A robot's cable box is closed by this part, which also carries the resolver board on its inner side. The box's rim is 210 mm wide and 200 mm high with 12 mm corners. From its centre, M5 screws sit at u ±96, v ±91 mm, over a foam gasket held to 3 mm by spacer rings. The board stands on six M3 spacers with 3 mm studs, at u −80, 0 and 80, v −4 and 76 mm. An M6 earth stud passes through at u −60, v −78 mm. The robot works in fume and spatter, and the box must keep to IP54. Each year 400 are needed.

Nothing here asks for depth or ribs: the load is a light circuit board and the squeeze of a soft gasket. So it is a flat laser-cut sheet with the rim's own outline, powder coated. Powder insulates, so a spot 14 mm across round the earth stud's hole must be masked on the inner face, where the stud's lock washer earths the lid; the six M3 threads are plugged during coating.

Thickness follows from the spacers. In 3.04 mm of 5052 aluminium an M3 thread has six turns, and a 3 mm stud fills it without standing out on the weather side. With the board held this way, lid and electronics come off together as one unit.

The lid screws have 5.5 mm holes and the earth stud a 6.6 mm one. The stud sits low, clear of the board, whose lower edge is at v −9. The sheet weighs 0.34 kg, so one hand can hold it while the leads are unplugged.

CAD program (build123d, mm):

```python
"""Connector plate."""

import math
from collections import namedtuple
from build123d import *

X, Y, Z, ORIGIN = Vector(1, 0, 0), Vector(0, 1, 0), Vector(0, 0, 1), Vector(0, 0, 0)
PITCH = {3: 0.5, 4: 0.7, 5: 0.8, 6: 1, 8: 1.25, 10: 1.5, 12: 1.75, 16: 2, 20: 2.5}
CLEAR = {3: 3.4, 4: 4.5, 5: 5.5, 6: 6.6, 8: 9, 10: 11, 16: 17, 20: 22}
LEAD = (0.5, 45)
BOX_W = 210
BOX_H = 200
LID_T = 3.04
BOARD_W = 170
BOARD_H = 90
BOARD_UP = 36
EARTH_STUD_AT = (-60, -78)


def facing(at, way, x=None):
    """The plane through a point that looks along way."""
    return Plane(at, x_dir=x or (Y if abs(way.X) > 0.99 else X - way * way.X), z_dir=way)


def moved_in(corners, inset):
    """Corners (u, v) or (u, v, radius) of the outline that runs inset inside the given one, counterclockwise."""
    points = [Vector(*c[:2]) for c in corners]
    hand = math.copysign(1, sum(a.cross(b).Z for a, b in zip(points, points[1:] + points[:1])))
    moved = []
    for before, point, after, corner in zip(points[-1:] + points, points, points[1:] + points[:1], corners):
        a, b = (point - before).normalized(), (after - point).normalized()
        radius = max(corner[2] - inset * hand * math.copysign(1, a.cross(b).Z), 1) if len(corner) > 2 else 0
        point += Z.cross(a + b) * (hand * inset / (1 + a.dot(b)))
        moved.append((point.X, point.Y, radius))
    return moved[::int(hand)]


def outline(corners, plane=Plane.XY, inset=0):
    """A sketch through corners, drawn inset inside them."""
    corners = moved_in(corners, inset)
    with BuildSketch() as sketch:
        Polygon(*[(u, v) for u, v, _ in corners], align=None)
        for u, v, radius in corners:
            if radius:
                fillet(sketch.vertices().sort_by_distance((u, v))[0], radius)
    return plane * sketch.sketch.face()


def spin(profile, at=ORIGIN, way=Z, mode=Mode.ADD):
    """Revolves a profile of (radius, height) corners about the line through at."""
    plane = facing(at, way)
    revolve(outline(profile, Plane(at, x_dir=plane.x_dir, z_dir=-plane.y_dir)), Axis(at, way), mode=mode)


def rod(d, start, end, at=ORIGIN, way=Z, bore=0, mode=Mode.ADD):
    spin([(bore / 2, start), (d / 2, start), (d / 2, end), (bore / 2, end)], at, way, mode)


Cut = namedtuple("Cut", "kind name way spots d depth more lead pitch", defaults=[LEAD, None])


def drilled(name, way, spots, d, depth):
    return Cut("drill", name, way, spots, d, depth, None)


def tapped(name, way, spots, d, depth, drill=None, pitch=None):
    return Cut("tap", name, way, spots, d, depth, drill or depth + 2 * PITCH[d], pitch=pitch or PITCH[d])


def cutter(cut):
    """What one feature takes away, about its spot."""
    r = cut.d / 2
    with BuildPart() as part:
        if cut.kind == "face":
            rod(cut.d, 0, cut.depth, way=cut.way, bore=cut.more)
        elif cut.kind == "bore":
            width, angle = cut.lead
            spin([(0, -cut.depth), (r, -cut.depth), (r, -width / math.tan(math.radians(angle))), (r + width, 0), (0, 0)], way=cut.way)
        elif cut.kind == "cone":
            spin([(0, -r), (r, 0), (0, 0)], way=cut.way)
        elif cut.kind == "drill":
            rod(cut.d, -cut.depth, 1, way=cut.way)
        elif cut.kind == "slot":
            with BuildSketch(facing(cut.more / 2, cut.way, cut.more.normalized())):
                SlotCenterToCenter(cut.more.length, cut.d)
            extrude(amount=-cut.depth)
        else:
            core = round(cut.d - (cut.pitch - 0.01 if cut.kind == "tap" else 0.2 if cut.d <= 13 else 0.5), 1) / 2
            spin([(0, -cut.more), (core, -cut.more), (core, -cut.depth), (r, -cut.depth), (r, 1), (0, 1)], way=cut.way)
    return part.part.solid()


def machine(cuts):
    for cut in cuts:
        tool = cutter(cut)
        add([tool.moved(Location(spot)) for spot in cut.spots], mode=Mode.SUBTRACT, clean=False)


LID_SCREWS = [Vector(i * (BOX_W / 2 - 9), j * (BOX_H / 2 - 9)) for i in (1, -1) for j in (1, -1)]
BOARD_HOLES = [Vector(i * (BOARD_W / 2 - 5), j * (BOARD_H / 2 - 5)) for i in (1, 0, -1) for j in (1, -1)]
LID_CUTS = [tapped("spacers", Z, [p + Vector(0, BOARD_UP, LID_T) for p in BOARD_HOLES], 3, 5), drilled("earth stud", Z, [Vector(*EARTH_STUD_AT, LID_T)], CLEAR[6], 6)]

with BuildPart() as part:
    with BuildSketch():
        RectangleRounded(BOX_W, BOX_H, 12)
        with Locations(*LID_SCREWS):
            Circle(CLEAR[5] / 2, mode=Mode.SUBTRACT)
    extrude(amount=LID_T)
    machine(LID_CUTS)

result = part.part
```
